- Turns a motor's rotation into the stroke of a pipette's piston, and pushes the tip ejector at the end.
- Datum: piston axis (x right, y back); z 0 at the underside of the motor's shelf, the upper stop.
- Lead screw M5 x 0.8 at x -11, torque 0.06 N·m. Fixed guide pin, 3 mm, at x -19. A 6 mm wide spring round the pin pushes the nut up with 4 to 9 N.
- Piston: ceramic, 4 mm in diameter, 42 mm long, lower end at z -44 when raised. It has 0.3 mm of clearance all round in its bore.
- Stroke 23 mm, ended by two screw heads at z -35, x 0, y ±7, each 5.5 mm across.
- Ejector rod: 3 mm, at x -11, y 7.5, met 18 mm down.
- A 4 x 3 mm magnet must face a sensor board at y -23, at x -11.
- Motor screw heads, 4.5 mm across, hang 2.5 mm below the shelf at x -22.5 and 0.5, y ±11.5.
- Needed: 300 a year, running greased.

Thread, guide and piston must stay parallel, so one block holds all three. Free-cutting brass runs well on a greased steel screw. The block is milled, and the thread is tapped and the guide reamed in the same set-up.

The stops are 35 mm apart and the stroke is 23 mm, so the nut is 12 mm high. That gives 15 turns of thread. The guide hole is 3.04 mm. Its play could tilt the nut by 0.04 / 12, which moves the piston's end, 38 mm below the nut's middle, by 0.13 mm. The bore allows 0.3 mm.

The pin stands 8 mm from the screw and takes 0.06 N·m / 8 mm = 7.5 N to stop rotation.

In plan the nut is a cross. The long bar carries guide and piston, covers the spring's end and lands on the lower stop. The rear arm reaches y 11 to cover the ejector rod. The front arm brings the magnet within 2 mm of the board. The open corners clear the motor's screw heads.

The piston is bonded 10 mm deep in a 4.05 mm socket. If it set leaning there, by 0.05 / 10, its end, 37 mm below the socket's middle, would move by a further 0.185 mm. Together with the guide's play that uses up the bore's 0.3 mm, so a jig must hold the piston parallel to the guide hole while the bond sets.

The model, in OpenSCAD:

```openscad
// Piston nut. Its thread and its guide run in PTFE grease.
// The origin is on the piston's axis, in the nut's underside: z -12 in the brief when the nut is raised.

$fn = 96;
eps = 0.01;

PUMP_MOTOR_SHAFT = 5;
PUMP_X = -11;
GUIDE_PIN_X = -19;
PISTON_D = 4;
CARRIER_H = 12;
PISTON_SOCKET = 10;

NUT_MAGNET = [PUMP_X, -21, CARRIER_H / 2];

left = PUMP_X - 4;
right = PUMP_X + 4;
inner_r = 3.5;

module rod(d, z0, z1) {
    translate([0, 0, z0])
        cylinder(d = d, h = z1 - z0);
}

module outline() {
    offset(r = -inner_r) offset(delta = inner_r)
        polygon([
            [-23, -6], [left, -6], [left, -21], [right, -21],
            [right, -6], [5, -6], [5, 6], [right, 6],
            [right, 11], [left, 11], [left, 6], [-23, 6]
        ]);
}

module nut() {
    difference() {
        linear_extrude(height = CARRIER_H)
            difference() {
                outline();
                for (hole = [[PUMP_X, PUMP_MOTOR_SHAFT], [GUIDE_PIN_X, 3.04]])
                    translate([hole[0], 0])
                        circle(d = hole[1]);
            }
        rod(PISTON_D + 0.05, -eps, PISTON_SOCKET);
        translate(NUT_MAGNET)
            rotate([-90, 0, 0])
                rod(4.1, -eps, 3);
    }
}

nut();
```
